A flat belt 550 mm wide carries circuit boards and glass under a plasma outlet at up to 5 m/min, and needs a surface to slide on between its two 50 mm end rollers, whose axes stand 865 mm either side of the plasma head's middle. With x from that middle and z from the rollers' tops, the outlet is a slit at x = 8.5 mm, and the surface lies at z = 0 on five 40 mm square cross members at x = 0, ±270 and ±800 mm, which have their tops at z = -2 mm and a slot along the middle of each face, between side rails 560 mm apart. It bears 5 kg of work and 2.2 kg of belt in air with a trace of ozone, and must neither sink nor lift under the outlet, which comes within 1 mm of the work; 60 are needed a year.

The load is small: (5 + 2.2) × 9.81 = 71 N of weight, and 21 N of drag at a friction of 0.3. A smooth, level surface matters more. I fold it from laser-cut stainless 304, because a sliding belt would wear through paint. The sheet is 2 mm thick, which is the step from the cross members to the roller tops.

It is 556 mm wide: 3 mm beyond the belt and 2 mm clear of the rail on each side. Its ends fold down 34 mm over the outer members, so the belt meets a 4 mm radius and no cut edge. Three M5 screws through each flange reach the member's side slot.

Three countersunk M3 screws hold the sheet to the middle member, so that load can't change the gap there. An M4 countersink would be 2.2 mm deep, more than the sheet. Over the 490 mm spans further out it can sag a millimetre or two, which I accept away from the outlet.

The part in FreeCAD (millimetres):

```python
"""Slider bed. Screwed down on the cross member under the head, so that the work's load doesn't change the gap."""

import FreeCAD as App
import Part
from FreeCAD import Vector

CELL = 40
HALF = CELL / 2
CLEAR = {3: 3.4, 4: 4.5, 5: 5.5, 6: 6.6, 8: 9}  # clearance holes
FRAME_TOP = 850
PLATE = 2
DECK_Z = FRAME_TOP + PLATE
BETWEEN = 560  # inside the rails
ROLLER_Z = DECK_Z - CELL
ROLLER_D = 50
BED_Z = ROLLER_Z + ROLLER_D / 2
CROSS_XS, CROSS_Z = (-800, -270, 0, 270, 800), BED_Z - PLATE - HALF
BED_X, BED_SCREW_YS = CROSS_XS[-1] + HALF + PLATE, (-210, 0, 210)
X, Z = Vector(1, 0, 0), Vector(0, 0, 1)
BOTH = (-1, 1)


def holes(points, way, d, deep):
    return [Part.makeCylinder(d / 2, deep, p, way) for p in points]


def countersinks(points, way, size, deep):
    """Screw holes with 90 degree countersinks, sunk along way."""
    r, head = CLEAR[size] / 2, 1.12 * size
    cones = [Part.makeCone(head, r, head - r, p, way) for p in points]
    return holes(points, way, 2 * r, deep) + cones


def rounded_block(half, bottom, top, radius):
    """A block as wide as the bed, with the top edges of its two ends rounded."""
    long = BETWEEN - 4
    block = Part.makeBox(2 * half, long, top - bottom, Vector(-half, -long / 2, bottom))
    edges = [e for e in block.Edges
             if abs(e.CenterOfMass.z - top) < 0.01 and abs(e.CenterOfMass.x) > half - 0.01]
    return block.makeFillet(radius, edges)


BED_HOLD_DOWNS = [Vector(0, y, 0) for y in BED_SCREW_YS]

# bent sheet, with an inner bend radius of PLATE
bed = rounded_block(BED_X, -34, 0, 2 * PLATE)
bed = bed.cut(rounded_block(BED_X - PLATE, -34, -PLATE, PLATE))

tools = countersinks(BED_HOLD_DOWNS, -Z, 3, PLATE)
for i in BOTH:
    tools += holes([Vector(i * BED_X, y, CROSS_Z - BED_Z) for y in BED_SCREW_YS], X * -i, CLEAR[5], PLATE)
for tool in tools:
    bed = bed.cut(tool)

result = bed.removeSplitter()
Part.show(result)
```
